This tyre gives a pond robot's front wheel its grip on wet liner, stone and algae. The rim is 185.2 mm in diameter. From its inner edge outward it has a barb 0.7 mm high, which fades out by 4 mm, and a shoulder at 33.5 mm; inside that shoulder a raised bead of 177 mm diameter stands 2.5 mm further out. Fitted, the tyre must roll on a diameter of 200 to 203 mm, since gears tie it to the rear wheel. Under water it carries a newton or two, but about 45 N when the robot drives out of the pond, where it must not slip on the rim before it slips on the ground. Owners replace it without glue. It lives in sun and water of 5 to 40 °C, and 40,000 are needed a year.

Without glue, the tyre has to hold by its own tension. I mould the bore 1.2% smaller than the rim and stretch it on. TPU of about 20 MPa stiffness, 5.7 mm thick, then presses with some 290 N round the rim. At a wet friction of 0.3 that holds 8 N m when new. Stretched TPU slackens over the years and may lose half of this, but the 45 N on the wheel press the tyre on the rim too and add 45 N x 0.3 x 0.093 m = 1.3 N m, so about 5.3 N m are left. The ground can pass on only 45 N x 0.1 m = 4.5 N m, even at a friction of 1.

Sideways, a lip at the outer edge stops on the rim's shoulder round the bead. The inner edge overhangs the rim by 1.2 mm and closes behind the barb. A straight bore doesn't allow this: the barb holds the edge open by 0.7 mm, and only friction keeps the tyre from working off outward. So the bore has a groove for the barb, 0.7 mm deep from the rim's inner edge to 2.2 mm and running out at 4 mm. Stretched by 1.2% round the rim, the tyre gets about 0.6% narrower, which is 0.2 mm between lip and overhang. The groove therefore begins 0.3 mm behind the rim's edge, and the other 0.9 mm of the overhang grip behind the barb.

As moulded the tyre is 200 mm across, and stretching brings it to about 202. A narrow crest runs round the middle. On both sides of it stand 18 pads with pairs of cross ribs, and nubs between them, which give edges to bite through slime.

TPU resists wear and can be injection moulded, tread included. The overhang stretches by 0.8% as it is pulled off the core over the ridge that forms the groove.

The model, in FreeCAD:

```python
"""Front tyre."""

from math import tan
import FreeCAD as App
import Part
from FreeCAD import Vector

SIDES = (1, -1)
DRAFT = 0.01  # per mm of depth, 0.6 degrees
FRONT_R = 100
RIM_WIDTH = 34
TYRE_DEPTH = 7.4
TYRE_STRETCH = 0.012
TYRE_OVERHANG = 1.2
RIM_BARB, BARB_PLAY = 0.7, 0.3  # the play is across the tyre, which gets narrower when stretched
TREADS, TREAD_DEPTH, TREAD_BAND, TYRE_WIDTH = 18, 2.8, 10, 37


def outline(corners):
    """A closed line in the XZ plane through corners (x, z, radius)."""
    count, points = len(corners), [Vector(c[0], 0, c[1]) for c in corners]
    bends = []
    for k, corner in enumerate(corners):
        before = (points[k] - points[k - 1]).normalize()
        after = (points[(k + 1) % count] - points[k]).normalize()
        radius = corner[2] if len(corner) > 2 else 0
        if radius:
            turn = before.getAngle(after)
            reach = radius * tan(turn / 2)
            halfway = points[k] + (after - before).normalize() * (reach * tan(turn / 4))
            bends.append((points[k] - before * reach, halfway, points[k] + after * reach))
        else:
            bends.append((points[k],))
    edges = []
    for k, bend in enumerate(bends):
        if len(bend) == 3:
            edges.append(Part.Arc(*bend).toShape())
        edges.append(Part.LineSegment(bend[-1], bends[(k + 1) % count][0]).toShape())
    return Part.Wire(edges)


def tapered(y0, y1, z0, z1, *levels):
    """A box drawn along X through levels of (height, inset)."""
    wires = []
    for x, inset in levels:
        a, b, c, d = y0 + inset, y1 - inset, z0 + inset, z1 - inset
        wires.append(Part.makePolygon([Vector(x, a, c), Vector(x, b, c), Vector(x, b, d), Vector(x, a, d), Vector(x, a, c)]))
    return Part.makeLoft(wires, True, True)


radius = FRONT_R

seat, base, middle, band = (radius - TYRE_DEPTH) * (1 - TYRE_STRETCH), radius - TREAD_DEPTH, RIM_WIDTH / 2, TREAD_BAND / 2
profile = outline([(seat, -TYRE_OVERHANG), (base - 2, -TYRE_OVERHANG), (base - 0.5, 0.7), (base, middle - band - 2), (radius - 0.6, middle - band, 1), (radius - 0.5, middle - 1.2), (radius, middle - 0.6), (radius, middle + 0.6),
                   (radius - 0.5, middle + 1.2), (radius - 0.6, middle + band, 1), (base, middle + band + 2), (base - 0.4, TYRE_WIDTH - 0.5, 4), (radius - 11.3, TYRE_WIDTH, 1.5),
                   (radius - 11.4, RIM_WIDTH - 0.5), (seat - DRAFT * RIM_WIDTH, RIM_WIDTH - 0.5),
                   (seat, 4), (seat + RIM_BARB, 2.2), (seat + RIM_BARB, -BARB_PLAY), (seat, -BARB_PLAY)])  # the last four make the barb's groove
tyre = Part.Face(profile).revolve(Vector(0, 0, 0), Vector(0, 0, 1), 360)


def top(way, half, z0, z1, high, at=0):
    low_z, high_z = sorted((middle + way * z0, middle + way * z1))
    return tapered(at - half, at + half, low_z, high_z, (base - 2, -0.5), (high, 0.3))


# Each pitch of the tread has a pair of ribs on a pad, and a nub at the shoulder, on both sides
tread = []
for way in SIDES:
    pad = top(way, 6, band - 1, band + 5, radius - 1.2)
    tread.append(pad.fuse([top(way, 1.4, band - 1.5, middle - 1.2, radius - 0.7, at) for at in (-5, 5)]))
    nub = top(way, 1.6, middle - 6, middle - 1.2, base + 0.6)
    tread.append(nub.rotated(Vector(0, 0, 0), Vector(0, 0, 1), 180 / TREADS))

treads = [piece.rotated(Vector(0, 0, 0), Vector(0, 0, 1), k * 360 / TREADS) for k in range(TREADS) for piece in tread]

result = tyre.multiFuse(treads).removeSplitter()
Part.show(result)
```
